The elevator servo of our survey aircraft needs a mount in the tail cone, reached through a hatch in the belly. The same piece holds the hatch cover's two screw lugs.

It stands upright and lengthwise between two frames 191.5 mm apart, each 3 mm thick, with slots 3.2 mm wide. Take y aft from the front frame's rear face and z from the middle of the slots, which reach 6 mm up and down. The servo's case is 30 x 10 mm, centred at y 141, z 0, and its screws are 18.5 mm each side of that. It can push or pull 98 N lengthwise, on a line 14.5 mm inward of the piece's inner face. The lugs are 10 mm wide and are bonded to the piece's inner face: one near y 24, between z -42 and -18, the other near y 173, between z -22 and +1. Sixty a year.

The servo pushes along the aircraft, so a plate lying lengthwise passes its 98 N to the frames through end tabs. I laser-cut it from 3 mm birch plywood, 24 mm high between the frames, with the face grain lengthwise. The push acts 16 mm to the side of the plate's middle, so a stalled servo also bends the plate sideways with 1.57 N m.

The servo drops into an opening of 30.3 x 10.3 mm, which leaves almost 7 mm of plate above and below. Two 2.2 mm holes take M2 bolts with nuts, because a screw would have little hold in 3 mm of plywood.

The belly rises toward the tail, so the two lugs meet the plate at different heights. The rear one reaches the plate itself. The front one ends below it, so a leg 16 mm wide goes down to z -34 there and gives it a face to bond to. A long slot, 11 mm high, lightens the stretch ahead of the servo, where the plate only carries its load and that bending forward. If the ends are free to turn, the bending comes to 0.83 N m near the slot's rear end, or 43 MPa in the 13 mm of height left there. Birch plywood bears some 65 MPa along its face grain but only about 10 across it, so a plate cut the other way of the sheet would break.

CAD program (FreeCAD, mm):

```python
"""Servo plate, drawn flat in the aircraft's coordinates: x runs aft and y up. The brief's y 0, z 0 lies at x 991.5, y 82."""

import FreeCAD as App
import Part
from FreeCAD import Vector

PLY = 3
JOINT_Y = 990  # middle of the front frame's thickness
TAIL_LUG_Y = (1018, 1166)
TAIL_Z = 82
SERVO_SIZE = (30, 10, 32)
SERVO_OFFSET = 7.5
SERVO_HOLES = 18.5
ELEVATOR_SERVO = (6, 1140)
FIN_FRAME_Y = (1183, 1243)
TAIL_TAB = (76, 88)
SIDES = (1, -1)  # aft, forward


def rect(u0, u1, v0, v1, r=0, play=0):
    box = Part.makeBox(u1 - u0 + 2 * play, v1 - v0 + 2 * play, PLY, Vector(u0 - play, v0 - play, 0))
    return box.makeFillet(r, [e for e in box.Edges if e.BoundBox.ZLength > PLY / 2]) if r else box


def disc(u, v, d):
    return Part.makeCylinder(d / 2, PLY, Vector(u, v, 0))


def middle(a, width):
    return a - width / 2, a + width / 2


def servo_seat(at, way):
    """The opening and two screw holes for a servo whose spline is at 'at', its near end toward 'way'."""
    place = App.Placement(Vector(*at, 0), App.Rotation(Vector(0, 0, 1), way)) * App.Placement(Vector(-SERVO_OFFSET, 0, 0), App.Rotation())
    cutters = [rect(*middle(0, SERVO_SIZE[0]), *middle(0, SERVO_SIZE[1]), play=0.15), *(disc(side * SERVO_HOLES, 0, 2.2) for side in SIDES)]
    return [cutter.transformed(place.toMatrix()) for cutter in cutters]


y0, y1 = JOINT_Y + PLY / 2, FIN_FRAME_Y[0]
plate = rect(y0, y1, *middle(TAIL_Z, 24))
plate = plate.multiFuse([rect(y0 - PLY, y1 + PLY, *TAIL_TAB), rect(*middle(TAIL_LUG_Y[0] - 2, 16), 48, TAIL_Z, 3)]).removeSplitter()
plate = plate.cut([*servo_seat((ELEVATOR_SERVO[1], TAIL_Z), 0), rect(y0 + 10, ELEVATOR_SERVO[1] - 42, *middle(TAIL_Z, 11), 5)])

result = plate.removeSplitter()
Part.show(result)
```
